- **Purpose:** stand between a submersible's spherical pressure hull and the end of a carrier tube, so the tube and the sea water in it never touch the hull.
- **Hull face:** outside radius 1,000 mm, steel, 25 mm thick. No hole may be made in it.
- **Tubes, centred on the part and welded on:**
  - 50 × 100 mm at 4° from square
  - 100 × 50 mm at 36°, sloping across its 50 mm side
  - 50 × 50 mm at 36° and at 54°
- **Worst load:** 9.4 kN upward on a 100 × 50 mm tube, 460 mm from the hull: a moment of 4.3 kN m.
- **Environment:** sea water, often trapped inside the tube.
- **Quantity:** 10 a year, one pattern for all places.

The tube hides this surface from paint and inspection, so I choose stainless 316. It is laser cut as a disc and pressed to the hull's curve. A flat pad would touch only at its middle.

One 150 mm disc serves every tube. The largest footprint is the 100 × 50 mm tube at 36°, about 100 × 62 mm. Its corners lie 59 mm from the centre, which leaves 16 mm for the tube's weld.

The pad is about 20 mm thick. A continuous weld round its rim seals out the sea and carries the load. The bending there is 4.3 kN m / (π × 75²) = 243 N per mm of weld, or about 35 MPa on a 7 mm throat. A round rim takes load from any direction and has no corners to start a crack.

The pad itself needs that thickness. The 100 × 50 mm tube's end wall pulls on it with 4.3 kN m / (100 × 62 + 100² / 3) = 451 N per mm, 25 mm inside the rim. In a 10 mm pad, even if that strip were held stiffly at both edges, it would bend at 6 × (451 × 25 / 2) / 10² = 338 MPa, and 316 yields at about 205 MPa. At 20 mm it bends at 85 MPa, or 169 MPa if the rim weld lets the edge turn.

The thicker pad asks three things of its neighbours' designers:
- **Tubes:** they start 20 mm off the hull, so they are cut 10 mm shorter at 4°, 12 mm at 36° and 17 mm at 54° than for a 10 mm pad.
- **Deck beams:** the one nearest the hull on each 54° tube would stand on the tube's weld to the pad. It moves 20 mm outward, and its screw holes in the deck move with it.
- **Stern foam:** its upper edge would catch on the aft pad by 2 mm as the block is lifted in. Its hollow face is cut 10 mm deeper.

CAD program (build123d, mm):

```python
"""Hull doubler."""

from math import copysign, hypot, sqrt
from build123d import *

HULL_R = 1000
DOUBLER_R, DOUBLER_T = 75, 20  # stainless pads, seal-welded over tested plate, keep each carrier and the sea in it off the sphere


def leg(r, other):
    """The second leg of a right triangle."""
    return sqrt(r * r - other * other)


def arc_centre(a, b, r):
    """The centre of the short arc from a to b; it runs anticlockwise if r is positive."""
    chord = hypot(b[0] - a[0], b[1] - a[1])
    off = copysign(sqrt(max(r * r - chord * chord / 4, 0)), r) / chord
    return (a[0] + b[0]) / 2 - (b[1] - a[1]) * off, (a[1] + b[1]) / 2 + (b[0] - a[0]) * off


def region(points):
    """The face inside a run of points; a third number is the radius of the arc that arrives at a point."""
    edges = []
    for a, b in zip(points, [*points[1:], points[0]]):
        if len(b) > 2:
            centre, way = Vector(arc_centre(a, b, b[2])), Vector(b[1] - a[1], a[0] - b[0]).normalized()
            edges.append(Edge.make_three_point_arc(a[:2], centre + way * b[2], b[:2]))
        elif hypot(b[0] - a[0], b[1] - a[1]) > 1e-6:
            edges.append(Edge.make_line(a[:2], b[:2]))
    face = Face(Wire(edges))
    return face if face.normal_at().Z > 0 else -face


def revolved(points):
    with BuildPart() as part:
        with BuildSketch(Plane.XZ):
            add(region(points))
        revolve()
    return part.part


inner, outer = HULL_R + 0.05, HULL_R + DOUBLER_T

result = revolved([(DOUBLER_R, leg(inner, DOUBLER_R), -inner), (DOUBLER_R, leg(outer, DOUBLER_R)), (0, outer, outer), (0, inner)])
```
